Below each door of a tow tractor's nose, a fixed wall has to take the knocks of cages and pillars. Distances here are from the tractor's centreline, from the front face of the doors, and from the floor. The wall runs from the leg of a scanner cradle, whose outer face is 105 mm out, to a steel bulkhead 540 mm back. It follows the door above it: swept back 22° from a point 118 mm out, then round a corner of 90 mm radius to a side 430 mm out. It should stand about 3 mm proud of the door, so that the door is not hit first. The door's lower edge is at 288 mm and rests on a 5 mm pad on top of the wall, with about 80 N. The bumper's lower edge is at 135 mm. The tractor works indoors. Left and right sides together need 300 a year.

Knocks have no rated value, so I choose thick plate: S235, 9.53 mm, laser cut and bent once. The single bend turns 68° with an inside radius of 83.5 mm. Its outer face then has a radius of 93 mm and runs 3 mm outside the door's corner.

The wall is 148 mm high, from 135 to 283 mm, which leaves the 5 mm for the door's pad. It has no holes and is the same above and below its mid-height. Turned over, it fits the other side, so one cutting program and one bend serve both.

The front end is cut square to the plate. Because the plate is swept, only its inner edge touches the cradle leg, and the outer edge stands 3.6 mm off. That wedge is a ready groove for the weld. The rear end butts against the bulkhead. Powder coat follows welding.

The model, in OpenSCAD:

```openscad
// Skirt.

$fn = 192;

T10 = 9.53;
HALF = 430;
NOSE_FLAT = 118;
NOSE_SWEEP = 22;
NOSE_R = 90;
SKIRT_OUT = 3;
SKIRT_TOP = 283;
BUMPER_LOW = 135;
CRADLE_HALF = 105;
BULKHEAD_Y = 540;

// The swept face of the nose at x, or a face so far outside it.
function nose_y(x, out = 0) = (x - NOSE_FLAT) * tan(NOSE_SWEEP) - out / cos(NOSE_SWEEP);

// Points on an arc around a centre, from one angle to another.
function arc(centre, r, from, to) =
    let (steps = ceil($fn * abs(to - from) / 360))
    [for (i = [0 : steps]) centre + r * [cos(from + (to - from) * i / steps), sin(from + (to - from) * i / steps)]];

start = CRADLE_HALF + T10 * sin(NOSE_SWEEP);
side = HALF + SKIRT_OUT;
bend = [HALF - NOSE_R, nose_y(HALF - NOSE_R, -NOSE_R)];
bend_r = NOSE_R + SKIRT_OUT;

// Section of bent sheet: out along the outer face, back along the inner one.
module section() {
    polygon(concat(
        [[start, nose_y(start, SKIRT_OUT)]],
        arc(bend, bend_r, NOSE_SWEEP - 90, 0),
        [[side, BULKHEAD_Y], [side - T10, BULKHEAD_Y]],
        arc(bend, bend_r - T10, 0, NOSE_SWEEP - 90),
        [[CRADLE_HALF, nose_y(CRADLE_HALF, SKIRT_OUT - T10)]]
    ));
}

module skirt() {
    translate([0, 0, BUMPER_LOW])
        linear_extrude(SKIRT_TOP - BUMPER_LOW)
            section();
}

skirt();
```
